A thin square tube, 20 mm outside with a 0.7 mm wall and corners of 2.5 mm radius outside, is clamped between two plates at its inner end. It needs support from inside. Taking the tube's end as zero, two threaded sleeves, 5 mm across, pass through it from top to bottom at 8 and 36 mm. M3 screws pull the plates against them. The tube is a rotor arm, and its thrust puts up to 190 N on a sleeve's place.

Three 1.5 mm motor wires leave the tube on one side of the sleeves. On the other side a coaxial cable has to be drawn through with its 3.6 mm plug fitted. Neither may rub on the tube's cut edge. Ahead of the tube's end there is 1.5 mm of room. We use 400 a year.

The tube's walls must stay square under the plates, and the middle must stay open for cables. Two bulkheads, 18.2 mm square and 1.5 mm thick, do the first job. They stand exactly at the sleeves, where the load enters. A 0.8 mm spine joins them, with a 7.5 mm boss round each sleeve that gives it a long bond.

On each side of the spine runs a way 4 mm wide and 7 mm high. It passes the 3.6 mm plug, and three wires stacked at 1.7 mm need only 4.9 mm of its height.

A 1 mm collar stops on the tube's end, which sets the depth without a gauge and covers the sawn edge where the wires come out. The shape is hollow in two directions, so it is printed in PA12, with 0.2 mm of play a side for the glue.

CAD program (build123d, mm):

```python
"""Root insert. Keeps the tube square between the plates, holds both root sleeves, and keeps the wires off the tube's edge.

x runs outward along the tube from the aircraft's centre, so the tube's end lies at x = 36. The tube's axis is at y = z = 0."""

from build123d import *

ARM = 20
ARM_CORNER = 2.5
ARM_TIP = 435
ARM_WALL, ARM_ROOT = 0.7, 36  # drawn tube
ROOT_BOLTS = (44, 72)
SLEEVE_D = 5
PRINT_PLAY = 0.2
CORE, CORE_CORNER = ARM - 2 * ARM_WALL - 2 * PRINT_PLAY, ARM_CORNER - ARM_WALL  # the inserts in the tube
CORE_SKIN = 1
CORE_BOSS = 7.5
SKIN = 0.8
ROOT_BULKHEAD, ROOT_WAY = 1.5, (4, 7)  # a coaxial plug passes
LANE = (SLEEVE_D + ARM) / 4 - ARM_WALL / 2  # middle of the wires' way on each side of the sleeves
EDGE = 0.3


def pair(x, y):
    return [(-x, y), (x, y)]


def along_arm(radii):
    return [(r, 0) for r in radii]


def tube_insert(bolts, bulkheads, way):
    """Bulkheads (middle, thickness) that fill the tube, on a spine with a boss round each sleeve. The wires pass on both sides of the bosses."""
    with BuildPart(mode=Mode.PRIVATE) as insert:
        for x, thick in bulkheads:
            with BuildSketch(Plane.YZ.offset(x)):
                RectangleRounded(CORE, CORE, CORE_CORNER)
            chamfer(extrude(amount=thick / 2, both=True).edges().filter_by(Plane.YZ), EDGE)
        with BuildSketch():
            with Locations((sum(bolts) / 2, 0)):
                Rectangle(bolts[1] - bolts[0], SKIN)
            with Locations(*along_arm(bolts)):
                Circle(CORE_BOSS / 2)
        extrude(amount=CORE / 2, both=True)
        with Locations(*along_arm(bolts)):
            Hole(SLEEVE_D / 2 + PRINT_PLAY)
        extrude(wire_ways(way), ARM_TIP, mode=Mode.SUBTRACT)
    return insert.part


def wire_ways(way):
    with BuildSketch(Plane.YZ, mode=Mode.PRIVATE) as ways, Locations(*pair(LANE, 0)):
        RectangleRounded(*way, 1)
    return ways.sketch


with BuildPart() as insert:
    add(tube_insert(ROOT_BOLTS, [(x, ROOT_BULKHEAD) for x in ROOT_BOLTS], ROOT_WAY))
    with Locations((ARM_ROOT, 0)):
        Box(ROOT_BOLTS[0] - ARM_ROOT - CORE_BOSS / 2 + EDGE, SKIN, CORE, align=(Align.MIN, Align.CENTER, Align.CENTER))
    with BuildSketch(Plane.YZ.offset(ARM_ROOT)):  # collar that stops on the tube's end
        RectangleRounded(ARM - 2 * PRINT_PLAY, ARM - 2 * PRINT_PLAY, ARM_CORNER)
    extrude(amount=-CORE_SKIN)
    extrude(wire_ways(ROOT_WAY), ARM_ROOT, mode=Mode.SUBTRACT)

result = insert.part
```
